In a robot's steering gear, a slider must press a round steel rack of 19.95 mm diameter into its pinion, from the side opposite the teeth. It moves in a 22 mm bore square to the rack. Distances are from the rack's axis. A disc spring, 20 mm outside, 10.2 mm inside and 0.5 mm thick, pushes on the slider from 27 mm out. The rack also has a slot facing the slider, 6.06 mm wide and 84 mm long, with its floor at 6.5 mm; a standard 6 × 6 × 14 mm round-ended key carried by the slider must run in it, keep the rack from rolling and stop it at 35 mm each way. Tooth forces push the rack away with up to 435 N, and the stops can take 1,200 N along the rack. The gear is greased and sealed; 300 a year.

Steel slides on this piece all its life, so I make it from phosphor bronze. The body is turned to 21.95 mm, a sliding fit in the 22 mm bore, and is 22 mm long to guide well.

A 20 mm cradle is milled across the front and wraps the rack 5 mm deep. About 205 mm² remain beside the rack's slot, so 435 N gives only 2.1 MPa.

The key's seat is milled into the cradle's floor, 13 mm from the rack's axis. The key then stands 3 mm into the rack's slot and stays 0.5 mm off its floor. A hard stop loads the seat's 3 mm wall with roughly 66 MPa, which bronze can bear.

At the back a pilot, 10 mm across and 0.4 mm high, centres the disc spring.

CAD program (build123d, mm):

```python
"""Rack yoke. Along z from the rack's axis. Its cradle presses the rack into the pinion."""

from build123d import *

ON = (Align.CENTER, Align.CENTER, Align.MIN)
RACK_YOKE_D = 21.95
RACK_YOKE_FROM = 5
RACK_YOKE_TO = 27
CRADLE_D = 20
GUIDE_KEY_L = 14
GUIDE_KEY_W = 6
GUIDE_KEY_AT = 7
SPRING_PILOT_D, SPRING_PILOT_H = 10, 0.4


def outline(corners, plane=Plane.XY):
    """A sketch of one polygon. A third number at a corner is its radius."""
    with BuildSketch(plane) as sketch:
        with BuildLine():
            Polyline(*[c[:2] for c in corners], close=True)
        make_face()
        for u, v, radius in (c for c in corners if len(c) == 3):
            fillet(sketch.vertices().sort_by_distance((u, v, 0))[0], radius)
    return sketch.sketch


def half_section(corners):
    """The sketch to revolve about z, from (radius, z) corners."""
    return outline(corners, Plane.XZ)


r = RACK_YOKE_D / 2
with BuildPart() as yoke:
    revolve(half_section([(0, RACK_YOKE_FROM), (r - 0.5, RACK_YOKE_FROM), (r, RACK_YOKE_FROM + 0.5), (r, RACK_YOKE_TO), (0, RACK_YOKE_TO)]), Axis.Z)
    with Locations((0, 0, RACK_YOKE_TO)):
        Cylinder(SPRING_PILOT_D / 2, SPRING_PILOT_H, align=ON)
    with Locations(Plane.YZ):
        Hole(CRADLE_D / 2)
    with BuildSketch():
        SlotOverall(GUIDE_KEY_L, GUIDE_KEY_W)
    extrude(amount=GUIDE_KEY_AT + GUIDE_KEY_W, mode=Mode.SUBTRACT)

result = yoke.part
```
